- One stud for two jobs on a robotic mower's shell: two are charging contacts, touched from above by a station's spring arms at 21 V and 3 A; two are rain electrodes.
- Datum: underside of the head.
- As a contact it passes 12 mm of plastic; as an electrode, 2 mm. Both have a square recess, 4.7 wide and at least 1.9 deep, under the head.
- Below the plastic come a washer (0.8), an M4 nut (3.2), a ring terminal (0.75) and an M4 lock nut (5).
- The head must cover the recess, and a spring arm must slide onto it without catching.
- Only the underside is within reach of a spanner.
- Rain, fertiliser, sun. 80,000 a year.

The longer stack sets the length: 12 + 0.8 + 3.2 + 0.75 + 5 = 21.75 mm, so a shank of 23 leaves just over 1 mm beyond the lock nut. The same stud serves the thin seat with thread to spare, which saves a second part.

Brass carries the current and heads well; 5 µm of nickel keeps it from tarnishing, but has pores and wears under the spring arm. Ammonia from fertiliser can then crack brass that is still stressed from heading and thread rolling, so the studs must be stress-relieved, an hour at 260 °C, before they are plated. Heading suits 80,000 a year and wastes little metal. The wire is 3.5 mm, so that the M4 thread can be rolled up to size.

The head is 9 across, 1 high at its edge and 2.6 in the middle, with a crown of 7.2 radius that a spring arm can ride up.

A square neck, 4.6 wide and 1.7 long, sits in the recess and stops the stud from turning while both nuts are tightened from below. It is shorter than the thin seat's 2 mm, so the washer clamps the plastic and not the neck.

The part in build123d (millimetres):

```python
"""Contact stud. Charging contact and rain electrode; the underside of the head is z = 0."""

import math
from build123d import *

def oblong(x0, x1, y0, y1, r):
    """Outlines are lists of corners (x, y, radius)."""
    return [(x0, y0, r), (x1, y0, r), (x1, y1, r), (x0, y1, r)]


UP = Vector(0, 0, 1)
STUD_D, STUD_HEAD, STUD_L, STUD_CROWN = 4, 9, 23, (1, 2.6, 7.2)  # crown: height at the edge and in the middle, radius
STUD_NECK, STUD_NECK_L = 4.6, 1.7  # a square under the head holds the stud while its nuts are tightened


def tan(degrees):
    return math.tan(math.radians(degrees))


def square(at, side):
    return oblong(at[0] - side / 2, at[0] + side / 2, at[1] - side / 2, at[1] + side / 2, 0)


def contour(corners, inset=0.0):
    """A closed wire in XY through corners (x, y, radius), drawn in by inset."""
    points = [Vector(c[0], c[1]) for c in corners]
    sense = math.copysign(1, sum(a.cross(b).Z for a, b in zip(points, points[1:] + points[:1])))
    runs = []
    for k, p in enumerate(points):
        a, b = (p - points[k - 1]).normalized(), (points[(k + 1) % len(points)] - p).normalized()
        na, nb, turn = UP.cross(a) * sense, UP.cross(b) * sense, math.copysign(1, a.cross(b).Z * sense)
        p = p + (na + nb) * (inset / (1 + na.dot(nb)))
        r = max(corners[k][2] - inset * turn, 0.3) if len(corners[k]) > 2 and corners[k][2] else 0
        half = math.radians(a.get_angle(b)) / 2
        runs.append((p - a * r * math.tan(half), p + (b - a).normalized() * r * (1 / math.cos(half) - 1), p + b * r * math.tan(half)) if r else (p,))
    edges = []
    for run, after in zip(runs, runs[1:] + runs[:1]):
        if len(run) > 1:
            edges.append(Edge.make_three_point_arc(*run))
        edges.append(Edge.make_line(run[-1], after[0]))
    return Wire(edges)


def prism(corners, z0, z1, inset=0.0, draft=0.0):
    """The outline from z0 to z1, drawn in by inset at z0; it narrows by its draft toward z1."""
    start = contour(corners, inset).translate((0, 0, z0))
    if not draft:
        return Solid.extrude(Face(start), (0, 0, z1 - z0))
    return Solid.make_loft([start, contour(corners, inset + abs(z1 - z0) * tan(draft)).translate((0, 0, z1))], ruled=True)


edge, crown, radius = STUD_CROWN
with BuildPart() as stud:
    with BuildSketch(Plane.XZ):
        with BuildLine():
            Polyline((0, crown), (0, -STUD_L), (STUD_D / 2, -STUD_L), (STUD_D / 2, 0), (STUD_HEAD / 2, 0), (STUD_HEAD / 2, edge))
            RadiusArc((STUD_HEAD / 2, edge), (0, crown), -radius)
        make_face()
    revolve(axis=Axis.Z)
    add(prism(square((0, 0), STUD_NECK), -STUD_NECK_L, 0))

result = stud.part
```
